Over the encoder of a servo motor goes a cover that keeps out spray and carries the signal connector. It closes on a gasket against a housing 128 mm across its four arms, with M4 screws at x 55, y 30 and quarter turns and 3 mm dowels at x ±58, y 6 that stand 9 mm into it; from that joint, an 82 mm circuit board and its screw heads reach 19 mm back, and plugs and wires need 18 mm more. The connector sits 20 mm behind the joint, facing up, on a seat 66 mm above the axis: 38 mm square flange, M3 screws with sealing washers under their heads on a 29.4 mm square, and a 28 mm barrel with solder cups reaching 12 mm down. There are 72 mm free behind the joint, fitters open it on the machine, and the yearly need is 20,000.

Board, plugs and wires need 37 mm of depth, so the cover is 42 mm long with a 3 mm end wall, well inside the 72 mm allowed. It is a die-cast A380 shell. The outer walls, apart from the connector's pad, lean 3° to leave the die, and the last 7 mm narrow to a smaller cap.

A 42 mm wide pad rises at the top for the connector. Its roof is 5 to 7 mm thick, roughly twice the wall, because the M3 screws thread straight into it. Only this seat and the joint face are milled, as both press on gaskets.

The cover screws sit in open wells, on 4 mm of metal, so short screws do and their heads stay outside the sealed room. The dowel holes are 3.2 mm, loose enough to slide on by hand. They are 11 mm deep, so the dowels can carry the cover while the fitter handles the screws.

The part in FreeCAD (millimetres):

```python
"""Encoder cover."""

import math
import FreeCAD as App
import Part
from FreeCAD import Vector

STOCK = 0.5  # on the machined faces of castings
DRAFT = 1
CAST_FILLET = 0.8
CLEAR = {3: 3.4, 4: 4.5, 5: 5.5, 6: 6.6}
FLANGE_T = 12
FRAME_L, BODY_D, BODY_W = 191, 124, 128
FINS = 11
FIN_PITCH = 7.5
FIN_T = 2.5
ARM_W = (FINS - 1) * FIN_PITCH + FIN_T
FRAME_AT = -FLANGE_T
BRACKET_AT = FRAME_AT - FRAME_L
BRACKET_L, ARM_CORNER, BRACKET_PROUD = 34, 3, 0.5
DOWEL_D = 3
DOWEL_L = 20
DOWEL_PLAY = 0.2
DOWEL_XY = (58, 6)
DOWEL_BOSS_D = 7
DOWEL_DEPTH = DOWEL_L / 2 + 1
BRACKET_END_AT = BRACKET_AT - BRACKET_L
REAR_INSET = BRACKET_L * math.tan(math.radians(DRAFT)) - BRACKET_PROUD
GASKET_GAP = 0.8
COVER_AT = BRACKET_END_AT - GASKET_GAP
COVER_L, COVER_DRAFT = 35, 3
CAP_L, CAP_W, CAP_SPAN = 42, 51, 122
CAP_D, COVER_WALL = 100, 3
COVER_SCREW, COVER_SCREW_XY, COVER_WELL_D, COVER_SEAT = 4, (55, 30), 7.8, 4
PAD_W, PAD_HEIGHT, PAD_T = 42, 66, 6
SHELL_20 = (31.8, 38, 29.4, 28)
BARREL_PLAY = 1
SHELL_SCREW = 3
FEEDBACK_AT = COVER_AT - 20


def polar(r, angle):
    return r * math.cos(math.radians(angle)), r * math.sin(math.radians(angle))


def swung(point, angle):
    return polar(math.hypot(*point), math.degrees(math.atan2(point[1], point[0])) + angle)


def lean(length, angle=DRAFT):
    return length * math.tan(math.radians(angle))


COVER_SCREWS = [swung(COVER_SCREW_XY, 90 * k) for k in range(4)]
DOWELS = [(side * DOWEL_XY[0], DOWEL_XY[1]) for side in (1, -1)]


def square_of(spacing):
    return [(x * spacing / 2, y * spacing / 2) for x, y in ((1, 1), (-1, 1), (-1, -1), (1, -1))]


def outline(arcs, inset=0, z=0):
    """A smooth closed wire through arcs (x, y, radius, start, end), with lines across the gaps.

    The arcs run counterclockwise round the shape; a negative radius marks a hollow one.
    """
    def at(arc, angle):
        dx, dy = polar(abs(arc[2] - inset), angle)
        return Vector(arc[0] + dx, arc[1] + dy, z)

    edges = []
    for arc, following in zip(arcs, arcs[1:] + arcs[:1]):
        start, end = arc[3:]
        edges.append(Part.Arc(at(arc, start), at(arc, (start + end) / 2), at(arc, end)).toShape())
        a, b = at(arc, end), at(following, following[3])
        if a.distanceToPoint(b) > 1e-6:
            edges.append(Part.LineSegment(a, b).toShape())
    return Part.Wire(edges)


def four_times(arcs):
    """A quarter of an outline, repeated about z."""
    return [(*swung((x, y), 90 * k), r, start + 90 * k, end + 90 * k)
            for k in range(4) for x, y, r, start, end in arcs]


def tapered(arcs, z, height, taper):
    """A drafted prism that narrows from z to z + height."""
    return Part.makeLoft([outline(arcs, 0, z), outline(arcs, lean(abs(height), taper), z + height)], True, True)


def round_bottom(shape, z):
    """The shape with the edges at height z filleted."""
    return shape.makeFillet(CAST_FILLET, [e for e in shape.Edges if abs(e.CenterOfMass.z - z) < 0.01])


def drilled_hole(d, depth):
    """A blind hole from z = 0 downward."""
    points = [(0, 0), (d / 2, 0), (d / 2, -depth), (0, -depth - lean(d / 2, 31)), (0, 0)]
    profile = Part.Face(Part.makePolygon([Vector(x, 0, z) for x, z in points]))
    return profile.revolve(Vector(0, 0, 0), Vector(0, 0, 1), 360)


def armed_circle(core, reach, half_w, corner):
    """A round core with four flat arms, all corners rounded."""
    y = half_w + corner
    x = math.sqrt((core + corner) ** 2 - y ** 2)
    angle = math.degrees(math.atan2(y, x))
    return four_times([
        (reach - corner, half_w - corner, corner, 0, 90),
        (x, y, -corner, 270, 180 + angle),
        (0, 0, core, angle, 90 - angle),
        (y, x, -corner, 270 - angle, 180),
        (half_w - corner, reach - corner, corner, 0, 90),
    ])


def rounded_rectangle(width, height, r):
    """Centred in x, standing on y = 0."""
    x = width / 2 - r
    return [(x, r, r, -90, 0), (x, height - r, r, 0, 90), (-x, height - r, r, 90, 180), (-x, r, r, 180, 270)]


def body_section(inset=0):
    """The round core with four flat arms that the cover shares with the housing."""
    return armed_circle(BODY_D / 2 - inset, BODY_W / 2 - inset, ARM_W / 2 - inset, ARM_CORNER)


def room_section(inset, boss_d):
    """The inside of the body section, with the corners of the cover screws filled."""
    x, y = COVER_SCREW_XY
    r, boss_r = ARM_CORNER, boss_d / 2
    core, reach, half_w = BODY_D / 2 - inset, BODY_W / 2 - inset, ARM_W / 2 - inset
    # the corner between a screw boss and the core
    away, near, far = math.hypot(x, y), core - r, boss_r + r
    turn = math.degrees(math.acos((away ** 2 + near ** 2 - far ** 2) / (2 * away * near)))
    tip_angle = math.degrees(math.atan2(y, x)) + turn
    tip_x, tip_y = polar(near, tip_angle)
    boss_angle = math.degrees(math.atan2(tip_y - y, tip_x - x))
    # the corner between the core and the next arm
    nook_x = half_w + r
    nook_y = math.sqrt((core + r) ** 2 - nook_x ** 2)
    nook_angle = math.degrees(math.atan2(nook_y, nook_x))
    return four_times([
        (reach - r, y - boss_r - r, r, 0, 90),
        (x, y, -boss_r, 270, boss_angle),
        (tip_x, tip_y, r, boss_angle - 180, tip_angle),
        (0, 0, core, tip_angle, nook_angle),
        (nook_x, nook_y, -r, 180 + nook_angle, 180),
        (half_w - r, reach - r, r, 0, 90),
    ])


def dowel_bosses(d):
    """Two bosses that stand in from the side walls."""
    bosses = []
    for x, y in DOWELS:
        left, right = sorted((x, x + math.copysign(2 * d, x)))
        bosses.append([(right, y, d / 2, -90, 90), (left, y, d / 2, 90, 270)])
    return bosses


def cap_section(inset=0):
    return armed_circle(CAP_D / 2 - inset, CAP_SPAN / 2 - inset, CAP_W / 2 - inset, ARM_CORNER + 1)


def cover_casting():
    pad_top = PAD_HEIGHT + STOCK / 2 + lean(CAP_L)

    plan = room_section(REAR_INSET + COVER_WALL, COVER_WELL_D + 4)
    room = tapered(plan, STOCK, -(COVER_L - COVER_WALL + STOCK), COVER_DRAFT)
    room = round_bottom(room, COVER_WALL - COVER_L)
    room_cap = tapered(cap_section(COVER_WALL), STOCK, -(CAP_L - COVER_WALL + STOCK), COVER_DRAFT)
    bay = rounded_rectangle(PAD_W - 2 * COVER_WALL, PAD_HEIGHT - PAD_T, ARM_CORNER)
    bay = tapered(bay, STOCK, -(CAP_L - COVER_WALL + STOCK), DRAFT)
    room = room.fuse(room_cap).removeSplitter().fuse(bay).removeSplitter()
    for boss in dowel_bosses(DOWEL_BOSS_D + 2 * lean(CAP_L)):
        room = room.cut(tapered(boss, -CAP_L, CAP_L + STOCK, DRAFT))

    cover = round_bottom(tapered(body_section(REAR_INSET), STOCK, -(COVER_L + STOCK), COVER_DRAFT), -COVER_L)
    cap = round_bottom(tapered(cap_section(), STOCK, -(CAP_L + STOCK), COVER_DRAFT), -CAP_L)
    pad = tapered(rounded_rectangle(PAD_W, pad_top, 1), STOCK, -(CAP_L + STOCK), DRAFT)
    cover = cover.fuse(cap).removeSplitter().fuse(pad).removeSplitter()
    cover = cover.cut(room)
    well = COVER_L - COVER_SEAT
    for x, y in COVER_SCREWS:
        cover = cover.cut(Part.makeCone(COVER_WELL_D / 2 + lean(well), COVER_WELL_D / 2, well, Vector(x, y, -COVER_L)))
    return cover


seat_z, dowel_hole = FEEDBACK_AT - COVER_AT, drilled_hole(DOWEL_D + DOWEL_PLAY, DOWEL_DEPTH)

# machine the front face and the receptacle's seat
cover = cover_casting().common(Part.makeBox(200, 100 + PAD_HEIGHT, 100, Vector(-100, -100, -100)))

for x, y in COVER_SCREWS:
    cover = cover.cut(Part.makeCylinder(CLEAR[COVER_SCREW] / 2, COVER_L, Vector(x, y, -COVER_L)))
for x, y in DOWELS:
    cover = cover.cut(dowel_hole.translated(Vector(x, y, 0)))

inward = Vector(0, -1, 0)
cover = cover.cut(Part.makeCylinder((SHELL_20[3] + BARREL_PLAY) / 2, 2 * PAD_T, Vector(0, PAD_HEIGHT, seat_z), inward))
for x, z in square_of(SHELL_20[2]):
    cover = cover.cut(Part.makeCylinder(SHELL_SCREW / 2, 2 * PAD_T, Vector(x, PAD_HEIGHT, seat_z + z), inward))

result = cover
Part.show(result)
```
